So that a tank's screw cap isn't lost in the field, a strap ties it to the filler. The cap, under 0.1 kg and 61 mm in radius, has a journal in the middle of its top, 16 mm across and 2.4 mm high, under a head of 20 mm; it must turn there freely and rise 10 mm as it is unscrewed. The other anchor is a stud on a ring round the filler: its neck is 4 mm across and 2.2 mm long, begins 63 mm from the filler's axis, and lies 45 mm below the journal's foot and 24 mm to one side of a radius. Its head is 7 mm. Crop chemicals, sun and 0 to 50 °C are normal. Annual quantity: 2,000.

Rubber sheet bends over the cap's rim, buttons over the stud and needs no hinge. EPDM stands sun and water. The oily solvents in some crop chemicals swell it, so splashes of concentrate must be rinsed off, and a swollen strap replaced. The strap is cut flat from 2 mm sheet on a steel-rule die.

The eye is 27 mm across with a hole of 16.6 mm. It has 0.6 mm of play round the journal and 0.4 mm under the head, so the cap turns and the strap stays still. The hole at the other end is 4.2 mm, which the 7 mm head is pushed through.

A strap straight down the side would be taut before the cap came off its thread. This one crosses the rim on one side of the radius and runs slantwise to the stud on the other. The slanting part is about 59 mm long for a drop of 39 mm, so some 20 mm of slack is there for the 10 mm of rise.

The part in CadQuery (millimetres):

```python
"""Tether strap. Rubber strap that keeps the cap, which turns in its eye: over the rim, and slantwise down to the ring, which gives it slack.
Drawn bent, as fitted: the filler's axis is x = y = 0, x runs out along the radius, and the journal's foot lies at z = 391."""

import cadquery as cq

TOWER_Z = 339
CAP_Z = (361, 385)
CAP_LUG_H = 6
TETHER_T = 2
TETHER_BEND = 6
TETHER_OUT = 63
TETHER_EYE = 27
JOURNAL_D = 16

STRAP_TOP = CAP_Z[1] + CAP_LUG_H
STUD_D = 4
STUD_AT = (-24, TOWER_Z + 7)
TETHER_KNEE = (TETHER_OUT - TETHER_BEND, STRAP_TOP - TETHER_BEND)
TETHER_ACROSS = (13, 28)  # where the strap goes over the cap's rim
TETHER_TOP = [(0, -7), (TETHER_KNEE[0], TETHER_ACROSS[0]), (TETHER_KNEE[0], TETHER_ACROSS[1]), (0, 7)]
TETHER_SIDE = [(TETHER_ACROSS[0], TETHER_KNEE[1]), (STUD_AT[0] - 4, STUD_AT[1] + 5), (STUD_AT[0] + 4, STUD_AT[1] - 5), (TETHER_ACROSS[1], TETHER_KNEE[1] - 4), (TETHER_ACROSS[1], TETHER_KNEE[1])]

(x, z), inner, outer = TETHER_KNEE, TETHER_BEND, TETHER_BEND + TETHER_T

bend = (
    cq.Workplane("XY", origin=(x, 0, z))
    .moveTo((inner + outer) / 2, sum(TETHER_ACROSS) / 2)
    .rect(TETHER_T, TETHER_ACROSS[1] - TETHER_ACROSS[0])
    .revolve(90, (0, 0, 0), (0, -1, 0))
)

top = (
    cq.Workplane("XY", origin=(0, 0, STRAP_TOP))
    .polyline(TETHER_TOP).close().extrude(TETHER_T)
    .pushPoints([(0, 0)]).circle(TETHER_EYE / 2).extrude(TETHER_T)
    .pushPoints([(0, 0)]).circle((JOURNAL_D + 0.6) / 2).cutBlind(TETHER_T)
)

side = (
    cq.Workplane("YZ", origin=(TETHER_OUT, 0, 0))
    .polyline(TETHER_SIDE).close().extrude(TETHER_T)
    .pushPoints([STUD_AT]).circle(14 / 2).extrude(TETHER_T)
    .pushPoints([STUD_AT]).circle((STUD_D + 0.2) / 2).cutBlind(TETHER_T)
)

result = bend.union(top).union(side)
```
